On a drone's roof a laser rangefinder spins without end at 360° a second. We need the piece that joins its housing to the motor. Heights are over the ground and the rest is from the spin axis, in mm, with y toward the tail.

Below: the motor's rotor, 14 across, ends at z 83.4. It has two M1.6 holes at x ±4.5, 1.9 deep with the fixed stator 0.1 behind them, and a hollow shaft with four thin wires. The fixed base surrounds it with a 14.6 bore up to z 84.5.

Above: the housing stands on z 86.3. It is 20 wide, from y -9.5 to 9.1, with rear corners of 3, and it is open in front, where the laser looks out at about z 93. A moulding stub up to 0.5 high may remain at the middle of its back, near its foot.

The spinning head weighs under 10 g; the motor's peak is 6 mN·m. Annual quantity is 50,000.

The head is light and turns steadily, so ABS is strong enough; it also glues well to the housing. The piece is an injection-moulded tray, parted at its rim.

A round foot, 13.7 to 13.9 mm across, reaches down inside the base's bore to the rotor. The tray itself starts at z 84.9, so 0.4 mm stays free over the base. Two M1.6 screws, 3 long so that they end 1.6 deep in the rotor and clear of the stator, go in from above before the housing does. Their heads sink into counterbores with 1.4 mm of plastic under them, below the floor on which the housing stands. A 2.4 mm hole passes the wires.

The walls hold the housing with 0.15 to 0.34 mm of room for glue and rise to z 93.6. The front is open for the laser. A notch 3 mm wide at the back takes the stub. Each side has a cored ear out to x 15.2.

The model, in build123d:

```python
"""Turret cradle."""

import math
from build123d import *

THIN = 1.2
DRAFT, SHUT_OFF = 0.7, 3  # the edges of a window lean further where the mould's halves shut on each other
DRIVE_D = 14
DRIVE_HEIGHT = 6
DRIVE_HOLES = 4.5
DRIVE_FLANGE = 1.4
ARM_THICK = 2.6
TURRET_BOARD_Z = 76.4
HEAD_FLOOR = 86.3
HEAD_HALF = 10
HEAD_FRONT = -9.5
HEAD_BACK = 9.1
GATE_RELIEF = (3, 1.6, 0.5)  # width, length and corner radius of the notch that takes the stub on the housing's back
CUT = Mode.SUBTRACT


def outline(corners, z=0.0, inset=0.0):
    """A closed outline at height z through corners (x, y, radius), moved in by inset."""
    if sum(a[0] * b[1] - a[1] * b[0] for a, b in zip(corners, [*corners[1:], corners[0]])) < 0:
        corners = corners[::-1]
    points, turns, edges = [Vector(c[0], c[1], z) for c in corners], [], []
    for k, (point, corner) in enumerate(zip(points, corners)):
        into, out = (point - points[k - 1]).normalized(), (points[(k + 1) % len(points)] - point).normalized()
        half = math.atan2(into.cross(out).Z, into.dot(out)) / 2
        left, convex = Vector(-(into + out).Y, (into + out).X).normalized(), math.copysign(1, half)
        point = point + left * (inset / math.cos(half))
        radius = max(corner[2] - inset * convex, 0.2) if len(corner) > 2 and corner[2] else 0
        run = radius * math.tan(abs(half))
        turns.append((point - into * run, point + left * (convex * radius * (1 / math.cos(half) - 1)), point + out * run))
    for turn, following in zip(turns, [*turns[1:], turns[0]]):
        if (turn[0] - turn[2]).length > 1e-6:
            edges.append(Edge.make_three_point_arc(*turn))
        edges.append(Edge.make_line(turn[2], following[0]))
    return Wire(edges)


def rect(x0, x1, y0, y1, radius=0.0):
    return [(x0, y0, radius), (x1, y0, radius), (x1, y1, radius), (x0, y1, radius)]


def around(x, y, width, length, radius=0.0):
    return rect(x - width / 2, x + width / 2, y - length / 2, y + length / 2, radius)


def lean(height, draft=DRAFT):
    return abs(height) * math.tan(math.radians(draft))


def tiers(corners, *levels):
    """A solid through one outline at several levels (z, inset): drafts and chamfers."""
    return Solid.make_loft([outline(corners, z, inset) for z, inset in levels], ruled=True)


def slab(corners, z0, z1, inset=0.0, draft=DRAFT):
    """An outline extruded from z0 to z1, narrowing by its draft on the way."""
    if not draft:
        return Solid.extrude(Face(outline(corners, z0, inset)), (0, 0, z1 - z0))
    return tiers(corners, (z0, inset), (z1, inset + lean(z1 - z0, draft)))


def spun(profile, at=(0, 0)):
    """A profile of (radius, z) revolved about an upright axis."""
    face = Face(Wire.make_polygon([(at[0] + r, at[1], z) for r, z in profile]))
    return Solid.revolve(face, 360, Axis((*at, 0), (0, 0, 1)))


def drum(at, *levels):
    """A round solid through levels (z, diameter)."""
    return spun([(0, levels[0][0]), *((d / 2, z) for z, d in levels), (0, levels[-1][0])], at)


def rod(at, z0, z1, d):
    return drum(at, (z0, d), (z1, d))


def pair(*solids):
    """These, and their like on the other side."""
    return [*solids, *(s.mirror(Plane.YZ) for s in solids)]


def ring(radius, count, start=0.0):
    return [(radius * math.cos(math.radians(start + 360 * k / count)), radius * math.sin(math.radians(start + 360 * k / count))) for k in range(count)]


O = (0, 0)


def drive_screw_holes(face, way, clock=0.0, depth=ARM_THICK):
    """Two counterbored holes for a small motor that stands on z = face; the heads lie on the side of way."""
    seat = face + way * DRIVE_FLANGE
    return [drum(at, (face - way * 0.1, 1.8), (seat, 1.8), (seat, 3.5), (face + way * (depth + 0.1), 3.6)) for at in ring(DRIVE_HOLES, 2, clock)]


TURRET_ROTOR_TOP = TURRET_BOARD_Z + 1 + DRIVE_HEIGHT
HEAD_PLAN = [(-HEAD_HALF, HEAD_FRONT), (HEAD_HALF, HEAD_FRONT), (HEAD_HALF, HEAD_BACK, 3), (-HEAD_HALF, HEAD_BACK, 3)]
CRADLE_TOP = 93.6


def cradle_room():
    return slab([(c[0], c[1] - 6 * (c[1] < 0), *c[2:]) for c in HEAD_PLAN], CRADLE_TOP + 1, HEAD_FLOOR, -0.25).fuse(slab(around(0, HEAD_BACK, *GATE_RELIEF), CRADLE_TOP + 1, HEAD_FLOOR))


def cradle_counterbores():
    return drive_screw_holes(TURRET_ROTOR_TOP, 1, 0, HEAD_FLOOR - TURRET_ROTOR_TOP)


def cradle_body():
    plan, knee = [(-12, HEAD_FRONT + 1, 1), (12, HEAD_FRONT + 1, 1), (12, HEAD_BACK + 2.2, 4.6), (-12, HEAD_BACK + 2.2, 4.6)], HEAD_FLOOR + 1.8
    return tiers(plan, (HEAD_FLOOR - 1.4, 2.4), (HEAD_FLOOR - 0.5, 1), (knee, lean(CRADLE_TOP - knee, SHUT_OFF)), (CRADLE_TOP, 0))


with BuildPart() as cradle:
    add(cradle_body())
    add(pair(tiers(rect(11, 15.2, -3.5, 3.5, 1.4), (87.6, 0.6), (88.2, 0.08), (CRADLE_TOP, 0))))  # the ears
    add(drum(O, (TURRET_ROTOR_TOP, DRIVE_D - 0.3), (HEAD_FLOOR - 0.5, DRIVE_D - 0.1)))
    add(cradle_room(), mode=CUT)
    add([rod(O, 80, 90, 2.4), *cradle_counterbores()], mode=CUT)
    add(pair(slab(rect(11.7, 14, -2.2, 2.2, 0.5), 87.5, CRADLE_TOP - THIN)), mode=CUT)

result = cradle.part
```
